Each spray boom of the drone hangs from a rail between two legs and folds 90° toward the tail. You have the fixed half of that fold. The same piece should serve left and right, turned over; 1,000 a year.

Datum: the rail's axis (y), with x along the open boom. The rail is an 18 mm tube with a 3.2 mm cross hole along z, which sets the boom's angle.

The moving half has a 24 mm round socket that butts at x = 26. Its pivot eye, 11 mm thick for an M5 bolt, is at y = 19.5, and its eye for a 4 mm lock pin, 5 mm thick, at y = -17.5. Both lie below z = 0.

The boom weighs about 0.4 kg, centred 350 mm out; full thrust multiplies that by up to 4.4, when the tank is empty. Expect pesticide mist, sun and knocks.

Full thrust bends the root by 0.4 kg × 9.81 × 4.4 × 0.35 m = 6.0 N m. That is modest, and the shape is complex, so it is moulded in PA6-GF30, with side cores for ring, slit and hollow nose.

A ring 28 mm wide grips the rail. It is slit behind and closed by an M4 screw. An M3 bolt through ring and rail fixes the angle, so the boom can't droop if the clamp slackens.

From the ring a hollow 24 mm nose runs to x = 26 and meets the boom's socket face to face. The pivot boss is 11 mm high and the lock eye 5 mm, both above z = 0, so they lie on the other half's eyes. Pivot and pin are 37 mm apart across the boom and hold it open against drag. Their holes are drilled after moulding, for a close fit.

A small tab stops the boom at 90°: the folded socket's side meets it at x = 33.5.

The part in build123d (millimetres):

```python
"""Boom bracket. A slit ring round the rail (along Y), with the fixed half of the boom's root fold. A bolt through the rail sets the boom's rise."""

from build123d import *

LEAD_IN = 0.5
TUBE_D = 18
TUBE_GRIP, BOLT_HOLE = TUBE_D + 0.1, 3.2  # bore of an open clamp, and the hole of an M3 cross bolt
TEE_D = 25
SLIT = 1.5
TEE_BOSS_D = 7
BOLT_SEAT = 12.7
BOOM_ROOT = 26
HINGE_D = 24
HINGE_Y = 19.5
LUG_D = 14
LUG_H = 11
WEB_T = 5
LOCK_Y = -17.5
LOCK_LUG_D = 10
LOCK_LUG_H = 5
LOCK_HOLE = 4.1
BRACKET_W, BRACKET_EAR, BRACKET_EAR_T, PIVOT_HOLE = 28, 17.5, 10, 5.1
CLEAR = {3: 3.4, 4: 4.5, 5: 5.5}
UP = (Align.CENTER, Align.CENTER, Align.MIN)
CUT = Mode.SUBTRACT
FLIP = Rot(180, 0, 0)


def facing(at, way):
    return Plane(at, z_dir=way).location


def outline(points, plane=Plane.XY, corner=0):
    with BuildSketch(plane) as sketch:
        with BuildLine():
            Polyline(*points, close=True)
        make_face()
        if corner:
            fillet(sketch.vertices(), corner)
    return sketch.sketch


def rod(d, start, end, mode=Mode.ADD):
    """A boss or a hole between two points."""
    way = Vector(end) - Vector(start)
    with Locations(facing(start, way)):
        Cylinder(d / 2, way.length, align=UP, mode=mode)


def holes(d, points, low=-50, high=50):
    with Locations(*((x, y, low) for x, y in points)):
        Cylinder(d / 2, high - low, align=UP, mode=CUT)


def lead_in(d, at, way, size=LEAD_IN):
    """The chamfer of a bore that runs from its mouth along way."""
    with Locations(facing(at, way)):
        Cone(d / 2 + size, d / 2 - size, 2 * size, align=UP, mode=CUT)


ALONG_X = Rot(0, 90, 0)  # lays a piece's Z along X; its X then points down


def bolt_bosses(place):
    """Seats for the head and the nut of a cross bolt along that place's Z, and its hole."""
    with Locations(place, place * FLIP):
        Cone(TEE_BOSS_D / 2 + 0.3, TEE_BOSS_D / 2, BOLT_SEAT, align=UP)
    with Locations(place):
        Cylinder(BOLT_HOLE / 2, 2 * BOLT_SEAT, mode=CUT)


def hinge_lug(x, back, machined):
    """The pivot boss beside the nose, whose butt face is at x, on a web and a rib; and across from it the eye for the lock pin."""
    with Locations((x, HINGE_Y, 0)):
        Cone(LUG_D / 2, LUG_D / 2 - 0.3, LUG_H, align=UP)
    extrude(outline([(x - back, 9.5), (x - 0.5, 9.5), (x - 0.5, HINGE_Y + 4), (x - 5, HINGE_Y + 4)]), WEB_T, dir=(0, 0, 1), taper=1)
    extrude(outline([(x - 4.5, 6), (x - 1, 6), (x - 1, HINGE_Y - 3), (x - 4.5, HINGE_Y - 3)]), LUG_H - 1.5, dir=(0, 0, 1), taper=1)
    with Locations((x, HINGE_Y, 0)):
        Cone(PIVOT_HOLE / 2 - 0.35, PIVOT_HOLE / 2 - 0.2, LUG_H, align=UP, mode=CUT)
    with Locations((x, LOCK_Y, 0)):
        Cone(LOCK_LUG_D / 2, LOCK_LUG_D / 2 - 0.15, LOCK_LUG_H, align=UP)
    extrude(outline([(x - 12, -9.5), (x - 4, LOCK_Y - 2), (x - 0.5, LOCK_Y - 2), (x - 0.5, -9.5)]), LOCK_LUG_H - 0.5, dir=(0, 0, 1), taper=1)
    if machined:
        holes(PIVOT_HOLE, [(x, HINGE_Y)])
        holes(LOCK_HOLE, [(x, LOCK_Y)])


machined = True

with BuildPart() as part:
    rod(HINGE_D, (0, 0, 0), (BOOM_ROOT, 0, 0))
    stop = BOOM_ROOT + HINGE_Y - HINGE_D / 2  # the folded boom's socket meets this tab
    extrude(outline([(BOOM_ROOT - 3, HINGE_Y + 3), (BOOM_ROOT + 5, HINGE_Y + 3), (stop, HINGE_Y + 9), (stop, HINGE_Y + 16), (BOOM_ROOT + 2, HINGE_Y + 16)]), WEB_T - 2, dir=(0, 0, 1))
    hinge_lug(BOOM_ROOT, 16, machined)
    with Locations(ALONG_X):
        Cone(TUBE_D / 2 - 0.3, TUBE_D / 2, BOOM_ROOT, align=UP, mode=CUT)
    rod(TEE_D, (0, -BRACKET_W / 2, 0), (0, BRACKET_W / 2, 0))
    with BuildSketch():
        with Locations((4 - BRACKET_EAR, 0)):
            RectangleRounded(19, 16, 4)
    extrude(amount=BRACKET_EAR_T / 2, both=True, taper=1)
    bolt_bosses(Pos(0, 0, 0))
    rod(TUBE_GRIP, (0, -BRACKET_W, 0), (0, BRACKET_W, 0), CUT)
    for side in (-1, 1):
        lead_in(TUBE_GRIP, (0, side * BRACKET_W / 2, 0), (0, -side, 0))
    with Locations((-BRACKET_EAR, 0, 0)):
        Box(2 * BRACKET_EAR, BRACKET_W, SLIT, mode=CUT)
    holes(CLEAR[4], [(-BRACKET_EAR, 0)])

result = part.part
```
